- Centres the top of a round steel tube inside a lamp panel's hollow side member. The tube steadies the panel as it rises and falls.
- Datum is a 6 mm cross pin that passes through side member, tube and this part.
- The tube is 25 mm outside, and ends 9 mm above the pin.
- The member is 44 mm wide inside, in the pin's direction. At right angles to that, its walls stand 22 mm from the pin's middle on one side and 42 mm on the other. It ends 11 mm above the pin's middle, where a flat lid closes it.
- It goes in from above, over a tube that is already in place.
- Sideways load about 50 N. The pin carries the lifting force.
- Warm, humid air; 120 wanted each year.

This is a cap with a close fit on two sides. Acetal suits it: it hardly swells in humid air, won't scratch the aluminium member, and mills easily in small numbers.

Across the member it measures 43.6 mm, which leaves 0.2 mm a side. The other way it is only 36 mm long, so it stays 4 mm off the nearer wall.

A 25.1 mm bore, 18 mm deep, slips over the tube from 9 mm below the pin to the tube's end. The 2 mm left above closes the tube and stops the cap at the right height, where its 6.1 mm cross hole lines up. The cap's top is then level with the member's end, right under the lid. The lower edges are chamfered by 1 mm, so that it finds both member and tube on the way down.

The part in CadQuery (millimetres):

```python
"""Guide head. It caps the guide tube and holds it in the middle of the stile; the origin lies on the lift pin."""

import cadquery as cq

POST_R = 3
POST_BOLTS_Z = (490, 555)
PANEL_Z = 992
LIFT = (-92, 258)
STILE = (50, 70)
PANEL_WALL = 3
LIFT_PIN_Z = 397
LIFT_PIN_D = 6
LIFT_MOTOR = (28, 180)
LIFT_SHUT = PANEL_Z + LIFT[0] + LIFT_PIN_Z - POST_BOLTS_Z[1]
GUIDE_TUBE = (25, 1.5)
GUIDE_ENDS = (LIFT_MOTOR[1] + 5 - LIFT_SHUT, 9)
GUIDE_HEAD = (36, 20)
GUIDE_HEAD_LIP = 2
GLIDE_CHAMFER = 1
GLIDE_PLAY = (0.4, 2)
GLIDE = [STILE[0] - 2 * PANEL_WALL - play for play in GLIDE_PLAY]

(length, high), top = GUIDE_HEAD, GUIDE_ENDS[1] + GUIDE_HEAD_LIP
head = (
    cq.Workplane("XY", origin=(0, 0, top - high))
    .rect(GLIDE[0], length)
    .extrude(high)
    .edges("|Z")
    .fillet(POST_R)
    .faces("<Z")
    .workplane()
    .hole(GUIDE_TUBE[0] + 0.1, high - GUIDE_HEAD_LIP)
    .faces("<Z")
    .edges()
    .chamfer(GLIDE_CHAMFER)
)
head = head.cut(cq.Workplane("YZ").circle((LIFT_PIN_D + 0.1) / 2).extrude(GLIDE[0], both=True))

result = head
```
